The block is the cylinder of a small air gripper and joins it to a lift. Heights count from its lower end, sideways and depth from the axis of its upright 14 mm piston, which strokes 4.2 mm between 32.8 and 50 mm. A gland 15.5 mm across and 5 mm long, with a 1 mm plate on it, ends flush with the top at 56 mm; a cap with a spigot closes the bottom, on M3 screws 9.5 mm to each side, 7.8 mm behind. The lift's flat is 11.5 mm in front, with M3 threads 12.2 mm to each side at heights 13.5 and 43, and 3 mm dowels on the same lines at height 19. On top sits a head with 4 mm dowels 9 mm and M3 screws 15 mm to each side, 8 mm in front. M5 fittings with 4 mm studs come from behind. Air is 6 bar, proof 9. Make 1,500 a year, as light as practical.

The screws into the lift come from behind, past the bore, so a slot 10 mm wide and 11.8 mm deep runs up each side. The heads sit in the slots on the front rail, 6.5 mm thick, and a key reaches them through 5.8 mm holes in the rear rail. The slots also take out weight, and as they run the full length the section can be extruded in 6061-T6.

The bore goes right through, so it can be honed, and is then hard anodised. This leaves dead space under the piston that costs some air at each opening.

At the top the bore steps to 15.6 mm for the gland, then to 14.8 mm down to a height of 44 mm, so that the piston's ring never rubs on the upper port. The wall at the ports is 4.5 and 4.1 mm thick, just over the 4 mm studs. The thinnest wall round the bore is 1.4 mm, beside the gland: 0.9 x 7.8 / 1.4 = 5 MPa at proof.

The model, in build123d:

```python
"""Grip block."""

from math import radians, tan
from build123d import *

PITCH = {3: 0.5, 4: 0.7, 5: 0.8}  # ISO metric coarse
CLEAR = {3: 3.4, 4: 4.5}  # clearance holes
SCREW = 3  # of block, cap and head
EDGE, SEAL_LEAD = 0.3, 0.5  # broken edges and lead-ins; the lead-in of a bore that a seal enters
MOUTH = 0.2  # countersink of tapped and reamed holes
SEAM = 0.2  # chamfer round the block's ends
CORNER_R = 0.4
DRILL_POINT = 118
TIGHT = 0.02  # a dowel's hole is this much under its size where it is pressed in, and over where it slips
REAM_RUN_OUT = 1  # drilled beyond the reamer
SEAT_PLAY = 0.1  # a gland's seat is this much deeper than what it holds, so that the head always seats
PORT = 5
PORT_RELIEF, RELIEF_LEAD = 0.4, 30  # a side, and its lead-in's angle: a bore is opened up so that the piston's ring passes a port untouched
LAND_X = 12.2
LAND_GAPS = [(22, 40), (46, 70)]
LAND_GAP_DEPTH = 4
BLOCK_W, BLOCK_D, BLOCK_L, SIDE_SLOT_W = 42, 23, 56, 10
SIDE_SLOT_DEPTH, BLOCK_CHANNEL_W, BLOCK_CHANNEL_DEPTH, BLOCK_GAP_W = 11.8, 11.5, 2.2, 14
BLOCK_SCREWS = [(s * LAND_X, z) for z in (13.5, 43) for s in (-1, 1)]  # x and height, as on the lift
CBORE_D = 5.8
BLOCK_DOWELS = [(x, 19) for x, _ in BLOCK_SCREWS[:2]]
BLOCK_DOWEL_D = 3
GRIP_PORTS = [(0, 9), (0, 47)]  # open and close: x and height on the block's back
CAP_SCREWS = [(s * 9.5, 7.8) for s in (-1, 1)]
CAP_TAP = 6.5
GRIP_BORE = 14
GRIP_RELIEF_DEPTH = 12
GRIP_GLAND_D = 15.6
GRIP_GLAND_L = 5
PLATE_T = 1
HEAD_H = 28
HEAD_ROW = -8
HEAD_SCREW_X = 15
HEAD_DOWEL_X = 9
HEAD_DOWEL_D = 4
HEAD_TAP = 10
HEAD_DOWEL_L = 35
GRIP_SEAT_DEPTH = PLATE_T + GRIP_GLAND_L + SEAT_PLAY
HEAD_SCREWS = [(s * HEAD_SCREW_X, HEAD_ROW) for s in (-1, 1)]
HEAD_DOWELS = [(s * HEAD_DOWEL_X, HEAD_ROW) for s in (-1, 1)]
HEAD_DOWEL_DEPTH = HEAD_DOWEL_L - HEAD_H
SLOT_FLOOR_X = BLOCK_W / 2 - SIDE_SLOT_DEPTH
RAIL_T = (BLOCK_D - SIDE_SLOT_W) / 2
HANGING = (Align.CENTER, Align.CENTER, Align.MAX)


def both_sides(right):
    """One outline from its right half."""
    return right + [(-x, y, r) for x, y, r in reversed(right)]


def box_outline(x0, y0, x1, y1, r):
    return [(x0, y0, r), (x1, y0, r), (x1, y1, r), (x0, y1, r)]


BLOCK_BOX = box_outline(-BLOCK_W / 2, -BLOCK_D / 2, BLOCK_W / 2, BLOCK_D / 2, 0)
BLOCK_OUTLINE = both_sides([
    (BLOCK_CHANNEL_W / 2, BLOCK_CHANNEL_DEPTH - BLOCK_D / 2, CORNER_R), (BLOCK_CHANNEL_W / 2, -BLOCK_D / 2, 0), (BLOCK_W / 2, -BLOCK_D / 2, 0),
    (BLOCK_W / 2, -SIDE_SLOT_W / 2, 0), (SLOT_FLOOR_X, -SIDE_SLOT_W / 2, CORNER_R), (SLOT_FLOOR_X, SIDE_SLOT_W / 2, CORNER_R),
    (BLOCK_W / 2, SIDE_SLOT_W / 2, 0), (BLOCK_W / 2, BLOCK_D / 2, 0)])


def rounded(corners):
    """A sketch of an outline with its corner radii."""
    with BuildSketch() as shape:
        Polygon(*[(x, y) for x, y, _ in corners], align=None)
        for x, y, r in corners:
            if r:
                fillet(shape.vertices().sort_by_distance((x, y, 0))[0], r)
    return shape.sketch


def drilled(d, depth):
    """A blind hole with the drill's point."""
    Hole(d / 2, depth)
    with Locations((0, 0, -depth)):
        Cone(0, d / 2, d / 2 / tan(radians(DRILL_POINT / 2)), align=HANGING, mode=Mode.SUBTRACT)


def lead_in(d, size=EDGE):
    Cone(d / 2, d / 2 + size, size, align=HANGING, mode=Mode.SUBTRACT)


def port_relief(bore, depth, lead=RELIEF_LEAD):
    """Opens a cylinder's mouth to beyond its port or seat; a cone leads the piston's ring on into the bore."""
    Hole(bore / 2 + PORT_RELIEF, depth)
    with Locations((0, 0, -depth)):
        Cone(bore / 2, bore / 2 + PORT_RELIEF, PORT_RELIEF / tan(radians(lead)), align=HANGING, mode=Mode.SUBTRACT)


def tap_drill(d):
    return round(d - PITCH[d], 2)


def tap_drill_depth(d, depth):
    return depth + 2 * PITCH[d]


def tapped(d, depth):
    Hole(d / 2, depth)
    drilled(tap_drill(d), tap_drill_depth(d, depth))
    lead_in(d, MOUTH)


def ream_drill(d):
    return round(d) - 0.2


def reamed(d, depth):
    Hole(d / 2, depth)
    drilled(ream_drill(d), depth + REAM_RUN_OUT)
    lead_in(d, MOUTH)


def above(z):
    return Plane.XY.offset(z)


def below(z, points):
    """Places on a face that looks down."""
    return [Pos(x, y, z) * Rot(180, 0, 0) for x, y in points]


def behind(y, points):
    """Places (x, z) on a face that looks to the back."""
    return [Pos(x, y, z) * Rot(-90, 0, 0) for x, z in points]


def before(y, points):
    """Places (x, z) on a face that looks to the front."""
    return [Pos(x, y, z) * Rot(90, 0, 0) for x, z in points]


def in_pairs(points):
    """Places (x, z) on the right, then on the left."""
    return [(s * x, z) for s in (1, -1) for x, z in points]


def land_gaps(y, width, z0, z1):
    """Cuts the face that meets the lift back, on both sides."""
    with BuildSketch(Plane.XZ.offset(-y)) as gaps:
        with Locations(*in_pairs([(LAND_X, (z0 + z1) / 2)])):
            SlotOverall(z1 - z0, width, rotation=90)
    extrude(gaps.sketch, LAND_GAP_DEPTH, both=True, mode=Mode.SUBTRACT)


def extruded(section, envelope, length):
    """A length of section, with the seams' chamfers round its envelope at both ends."""
    bar = extrude(rounded(envelope), length)
    chamfer(bar.edges().filter_by(Plane.XY), SEAM)
    extrude(rounded(section), length, mode=Mode.INTERSECT)


with BuildPart() as block:
    extruded(BLOCK_OUTLINE, BLOCK_BOX, BLOCK_L)
    land_gaps(-BLOCK_D / 2, BLOCK_GAP_W, *LAND_GAPS[0])
    with Locations(above(BLOCK_L)):
        CounterBoreHole(GRIP_BORE / 2, GRIP_GLAND_D / 2, GRIP_SEAT_DEPTH)
        lead_in(GRIP_GLAND_D, SEAL_LEAD)
        port_relief(GRIP_BORE, GRIP_RELIEF_DEPTH)
        with Locations(*HEAD_SCREWS):
            tapped(SCREW, HEAD_TAP)
        with Locations(*HEAD_DOWELS):
            reamed(HEAD_DOWEL_D - TIGHT, HEAD_DOWEL_DEPTH)
    with Locations(*below(0, [(0, 0)])):
        lead_in(GRIP_BORE, SEAL_LEAD)
    with Locations(*below(0, CAP_SCREWS)):
        tapped(SCREW, CAP_TAP)
    with Locations(*behind(BLOCK_D / 2, BLOCK_SCREWS)):
        CounterBoreHole(CLEAR[SCREW] / 2, CBORE_D / 2, BLOCK_D / 2)
    with Locations(*before(-BLOCK_D / 2, BLOCK_DOWELS)):
        Hole((BLOCK_DOWEL_D + TIGHT) / 2, RAIL_T)
        lead_in(BLOCK_DOWEL_D + TIGHT, MOUTH)
    with Locations(*behind(BLOCK_D / 2, GRIP_PORTS)):
        Hole(PORT / 2, BLOCK_D / 2)
        lead_in(PORT, MOUTH)

result = block.part
```
